Five upright contacts of a 28 kV cable junction are joined by this part, which lies buried in a rubber block 495 x 89 x 48 mm whose outside is at earth. After welding, a 2 mm skin of conductive rubber, at the bar's voltage, is moulded over the bar and the welds, and the insulation over that. From its centre, three posts with 30 mm feet and 19.9 mm spigots stand at x = -203.2, 101.6 and 203.2, and two with 20 mm feet and 15.9 mm spigots at x = -101.6 and 0; all spigots are 10 mm long, and the posts are welded in from above and below. It carries 600 A from end to end with at most 10 W of its own loss at 90 °C, 25 kA for ten cycles, and 70 N m of bending at a post during a fault; 2,000 are needed a year.

Loss and insulation pull against each other: more section runs cooler, but every millimetre of thickness comes off the rubber. Aluminium 6101-T6 bar of 50 x 15 mm gives 736 mm². Over 406 mm that is about 17 micro-ohms, or 6 W cold and about 8 W at 90 °C. Copper would be thinner but dearer for the same resistance.

Bending of 70 N m gives 70,000 / 1,794 = 39 MPa beside the weld, where the metal has softened to about 69 MPa.

The bar is bought with 4 mm edge radii, sawn, drilled, and milled to full round ends, 456.4 mm overall, with the same edge radius. The conductive skin follows these edges at a radius of 6 mm and covers the welds and the rims of the holes, so no sharp edge concentrates the field. Holes of 20 and 16 mm give the spigots 0.1 mm of play. As the spigots are 10 mm long in 15 mm of bar, the lower welds lie sunk in 5 mm pits, which the skin fills.

The part in FreeCAD (millimetres):

```python
"""Bus bar."""

import FreeCAD as App
import Part
from FreeCAD import Vector

PITCH = 101.6
BUSHINGS = [(i * PITCH, 0) for i in (-2, 1, 2)]
WELLS = [(i * PITCH, 0) for i in (-1, 0)]
BUS_W, BUS_T, BUS_EDGE_R = 50, 15, 4
BUS_L = 4 * PITCH + BUS_W
POST_SPIGOT_D = 20
CONTACT_SPIGOT_D = 16
EDGE_BREAK = 0.5


def inner_edges(part):
    """Where holes or bosses meet the part's level faces."""
    # Only the full circles have a single vertex
    return [edge for edge in part.Edges if len(edge.Vertexes) == 1]


def rounded_bar():
    """The bus without its holes."""
    x, r, z = (BUS_L - BUS_W) / 2, BUS_W / 2, -BUS_T / 2
    outline = Part.Wire([
        Part.LineSegment(Vector(-x, -r, z), Vector(x, -r, z)).toShape(),
        Part.Arc(Vector(x, -r, z), Vector(x + r, 0, z), Vector(x, r, z)).toShape(),
        Part.LineSegment(Vector(x, r, z), Vector(-x, r, z)).toShape(),
        Part.Arc(Vector(-x, r, z), Vector(-x - r, 0, z), Vector(-x, -r, z)).toShape(),
    ])
    bar = Part.Face(outline).extrude(Vector(0, 0, BUS_T))
    # Top and bottom outlines; the upright edges are centred on z = 0
    rims = [edge for edge in bar.Edges if abs(edge.CenterOfMass.z) > BUS_T / 4]
    return bar.makeFillet(BUS_EDGE_R, rims)


holes = [Part.makeCylinder(POST_SPIGOT_D / 2, 2 * BUS_T, Vector(x, y, -BUS_T)) for x, y in BUSHINGS]
holes += [Part.makeCylinder(CONTACT_SPIGOT_D / 2, 2 * BUS_T, Vector(x, y, -BUS_T)) for x, y in WELLS]
bus = rounded_bar().cut(holes)
bus = bus.makeChamfer(EDGE_BREAK, inner_edges(bus))

result = bus
Part.show(result)
```
